A spray drone's electronics stand on a flat deck under a plastic cover. Four posts carry the cover's roof and hold it down.

1. The deck is 2.28 mm sheet with a 4.5 mm hole at each post. An M4 × 12 screw comes up through it.
2. The underside of the roof lies 44.2 mm above the deck. The roof and a panel on it are 4 mm thick together, and an M4 × 12 screw comes down through both.
3. The cover is taken off often for service, so the upper thread must last.
4. Someone may lean on the cover: allow 100 N sideways at the top of one post.
5. Nothing may reach beyond a 25 mm circle round the post, because of the modules beside it.
6. The air is damp and salty.
7. 480 are needed a year.

The post is a spacer with a thread at each end, so I turn it from 8 mm bar and tap it from both ends. It is 44.22 mm long.

6061-T6 aluminium suits the damp air once it is anodised, and it holds a thread that is used often better than plastic would. The upper screw enters 12 − 4 = 8 mm, which is two diameters. The lower one enters 9.7 mm. Both threads are 14 mm deep, so neither screw can bottom before it clamps.

The weakest section is the foot, where the thread leaves a ring of 8 × 4 mm. With 100 N at the top, 100 × 44.2 / 47.1 mm³ = 94 MPa, about a third of the alloy's yield.

Only the lower screw keeps the foot on the deck. The foot bears on a circle of 7 mm, so the screw must pull with at least 100 × 44.2 / 3.5 = 1260 N, or the post tips. Tightened to 2 N m, it clamps with about 2 / (0.2 × 0.004) = 2500 N, twice that. It gets medium threadlocker, because the round post could otherwise turn on it when the upper screw is undone.

The ends have 0.5 mm chamfers on their outer edges, which keep burrs there off the seating faces. The mouths of both threads are countersunk at 90° to 4.5 mm across. With sharp mouths nothing would lead the screws in, and the tap could raise a burr on the seat. The countersink is no wider than the deck's hole, so the foot loses no seat.

The model, in build123d:

```python
"""Cover post."""

from build123d import *

ARM_Z = 802
LEAD_IN = 0.5
ROOT_H = 52
PLATE_T = 2.28
CEILING_Z = ARM_Z + ROOT_H / 2
DECK_Z = CEILING_Z + PLATE_T
POST_D, POST_THREAD, POST_MOUTH = 8, 14, 4.5  # the mouth is no wider than the deck's hole
COVER_TOP = 877
COVER_WALL = 2.5
COVER_POST_H = COVER_TOP - COVER_WALL - DECK_Z
UP = (Align.CENTER, Align.CENTER, Align.MIN)
FLIP = Rot(180, 0, 0)


def turned(outline):
    """An outline (radius, z), revolved about z."""
    with BuildPart() as part:
        with BuildSketch(Plane.XZ):
            Polygon(*outline, align=None)
        revolve(axis=Axis.Z)
    return part.part


def ring(outside, bore, start, end):
    return turned([(bore / 2, start), (outside / 2, start), (outside / 2, end), (bore / 2, end)])


def tapped(size, depth):
    """A blind thread down from z = 0, drawn at its major diameter."""
    return ring(size, 0, -depth, 0)


diameter = POST_D
height = COVER_POST_H
thread = POST_THREAD

with BuildPart() as body:
    Cylinder(diameter / 2, height, align=UP)
    chamfer(body.edges().filter_by(GeomType.CIRCLE), LEAD_IN)
    with Locations(Pos(0, 0, height), FLIP):
        add(tapped(4, thread), mode=Mode.SUBTRACT)
        add(turned([(0, 0), (POST_MOUTH / 2, 0), (0, -POST_MOUTH / 2)]), mode=Mode.SUBTRACT)  # 90° countersink

result = body.part
```
